The telescopic arms are driven by a 12 mm cross shaft, which a gear pair links to a reducer lying parallel to it. This plate stands upright on the fork's base plate and holds both.

Datum: the cross shaft's axis, 64 above the base plate. The reducer's axis is 40 ahead of it, at the same height. The gears are of module 1 and must keep that distance. The reducer has a 40 pilot and four M5 threads on a 52 circle. Beside its gear the shaft needs a flanged bearing of 12 x 24 x 6. The shaft's other two bearings sit in the arms' side plates, so this one must line up with them.

There is a wall 23 behind the shaft's axis and a shelf 36 above it; ahead of the reducer's axis 45 are free. Peak torque is 23 N m, so the teeth push with 1,150 N. 500 a year.

The gears try to push the reducer and the shaft apart. If one plate holds both, that force, 1,150 N x tan 20° = 420 N, closes within it. The distance of 40 then depends only on two bores made in one set-up. The teeth also push one axis up and the other down, which nearly cancels in the plate, but the base plate still feels a tilt. The reducer's gear overhangs, with the middle of its teeth 26 beside the plate's middle, while the shaft's gear has bearings on both sides. So up to 1,150 N x 26 mm = 30 N m tilt the plate on its 10 mm foot. With a lever of 5 that takes 3 kN from each of the two foot screws, so they need their full 5 N m, which clamps with about 5 kN each.

The outline, 89 x 94, is laser-cut from 10 mm 6061. The foot is milled square, and the 40 pilot and the 23.99 bearing seat are bored together. Eight millimetres remain between the two bores and 7 behind the bearing; the plate's edge stays 4 clear of the wall. The top is 6 below the shelf.

The plate stands on its 10 mm edge, held from below by two M5 screws 64 apart. Between them two 4 mm dowels, 40 apart, are pressed into reamed holes. They bring the plate back to the same line after service, which a shaft with three bearings needs.

The part in OpenSCAD (millimetres):

```openscad
// Reach motor plate.

$fn = 96;
eps = 0.01;

RING_PRESS = 0.02;
PIN_PRESS = 0.03;
SMALL_MOTOR_BOLT_CIRCLE = 52;
SMALL_PILOT = 40;
M5_PITCH = 0.8;
M5_TAP_DRILL = 4.2;
M5_CLEAR = 5.5;
FORK_Z = -32;
FORK_PLATE_T = 8;
FORK_PLATE_Z = FORK_Z + FORK_PLATE_T;
REACH_SHAFT = [276, 40];
REACH_BEARING = [12, 24, 6];
REACH_TEETH = 40;
REACH_MODULE = 1;
REACH_MOTOR_X = REACH_SHAFT[0] + REACH_TEETH * REACH_MODULE;
REACH_PLATE_T = 10;
REACH_PLATE_SCREWS = [-45, 19];
REACH_SEAT = REACH_BEARING[1] - RING_PRESS / 2;
REACH_PLATE_DOWELS = [-33, 7];

x = REACH_SHAFT[0] - REACH_MOTOR_X;
z = REACH_SHAFT[1];

module plate_outline() {
    left = x - 19;
    right = 30;
    top = z + 30;
    r = 8;
    hull() {
        translate([left, FORK_PLATE_Z])
            square([right - left, top - r - FORK_PLATE_Z]);
        for (u = [left + r, right - r])
            translate([u, top - r])
                circle(r);
    }
}

// Tapped holes, drilled three pitches deeper than their thread.
module blind_thread(d, tap_drill, pitch, depth) {
    translate([0, 0, -eps]) {
        cylinder(d = d, h = depth + eps);
        cylinder(d = tap_drill, h = depth + 3 * pitch + eps);
    }
}

// Reamed from below; they end in the drill's point.
module dowel_hole(d, depth) {
    rotate_extrude()
        polygon([
            [0, -eps],
            [d / 2, -eps],
            [d / 2, depth],
            [d / 20, depth + 0.3 * d],
            [0, depth + 0.3 * d]
        ]);
}

// Carries the reducer, and the cross shaft beside its gear.
//
// X = 0 is the reducer's axis, and the cross shaft's is at X = -40; both are at Z = 40, and the foot is at Z = -24.
module reach_motor_plate() {
    difference() {
        translate([0, REACH_PLATE_T, 0])
            rotate([90, 0, 0])
                linear_extrude(REACH_PLATE_T)
                    plate_outline();

        translate([0, REACH_PLATE_T + eps, 0])
            rotate([90, 0, 0])
                linear_extrude(REACH_PLATE_T + 2 * eps) {
                    translate([x, z])
                        circle(d = REACH_SEAT);
                    translate([0, z]) {
                        circle(d = SMALL_PILOT);
                        for (a = [45 : 90 : 315])
                            rotate(a)
                                translate([SMALL_MOTOR_BOLT_CIRCLE / 2, 0])
                                    circle(d = M5_CLEAR);
                    }
                }

        for (u = REACH_PLATE_SCREWS)
            translate([u, REACH_PLATE_T / 2, FORK_PLATE_Z])
                blind_thread(5, M5_TAP_DRILL, M5_PITCH, 10);

        for (u = REACH_PLATE_DOWELS)
            translate([u, REACH_PLATE_T / 2, FORK_PLATE_Z])
                dowel_hole(4 - PIN_PRESS, 10);
    }
}

reach_motor_plate();
```
